Where the control sheaths of a robot hand leave its wrist, something has to keep them in order. The hand has clear covers, and people look in at this spot.

Datum is the middle of the wrist's bending axis: x across, y toward the palm, z toward the fingers. Eight Ø1.8 sheaths lie side by side from x −10.4 to 2.6 at y −1.2, with a Ø2 cable over them at x 0, y 1.3. Five more sheaths, for the thumb, lie in a bunch from x 11 to 15, within y ±2.8. All run along z, and shift a little as the wrist bends.

The palm frame offers a flat face at y 4.6, with M2 tapped holes at x −15.2 and 6.5, z 16.5. The wrist's ears stand at x ±19. The sheaths carry their own thrust, so only light side forces arrive. We build 300 a year.

The guide must hold two groups of sheaths apart without hiding them, so it is clear polycarbonate. At 300 a year a small block like this is milled. The cutter leaves the plastic matt, on the windows' walls too, which would veil the sheaths, so the block is vapour-polished afterwards.

It is a bar 37 mm wide, 9 deep and 5 thick along the sheaths, which leaves 0.5 mm on either side to the ears. Two closed windows, 15.8 × 5.6 and 8 × 5.6 mm, take the fingers' and the thumb's sheaths. Closed windows rather than an open comb mean that no sheath can jump out when the wrist bends. They are wider than their bundles, so the sheaths can shift. Their corners have a 1.7 mm radius, which a small end mill leaves.

Two Ø2.2 holes run through the full depth to the frame's threads. One passes through the 5 mm web between the windows, with 1.4 mm of plastic on each side of it.

The model, in CadQuery:

```python
"""Tendon guide."""

import cadquery as cq

PLATEAU_Y = 4.6
GUIDE_Z, GUIDE_HALF, GUIDE_SCREWS, GUIDE_BACK, GUIDE_WINDOWS = (14, 19), 18.5, (-15.2, 6.5), -4.4, ((-11.8, 4), (9, 17))  # one for the fingers' sheaths, one for the thumb's
BAND_HALF = 2.8

height = GUIDE_Z[1] - GUIDE_Z[0]

guide = (
    cq.Workplane("XY", origin=(0, 0, GUIDE_Z[0]))
    .center(0, (GUIDE_BACK + PLATEAU_Y) / 2)
    .rect(2 * GUIDE_HALF, PLATEAU_Y - GUIDE_BACK)
    .extrude(height)
)

for left, right in GUIDE_WINDOWS:
    window = (
        cq.Workplane("XY", origin=((left + right) / 2, 0, GUIDE_Z[0]))
        .rect(right - left, 2 * BAND_HALF)
        .extrude(height)
        .edges("|Z")
        .fillet(1.7)
    )
    guide = guide.cut(window)

screws = (
    cq.Workplane("XZ", origin=(0, GUIDE_BACK, sum(GUIDE_Z) / 2))
    .pushPoints([(x, 0) for x in GUIDE_SCREWS])
    .circle(2.2 / 2)
    .extrude(-(PLATEAU_Y - GUIDE_BACK))
)

result = guide.cut(screws)
```
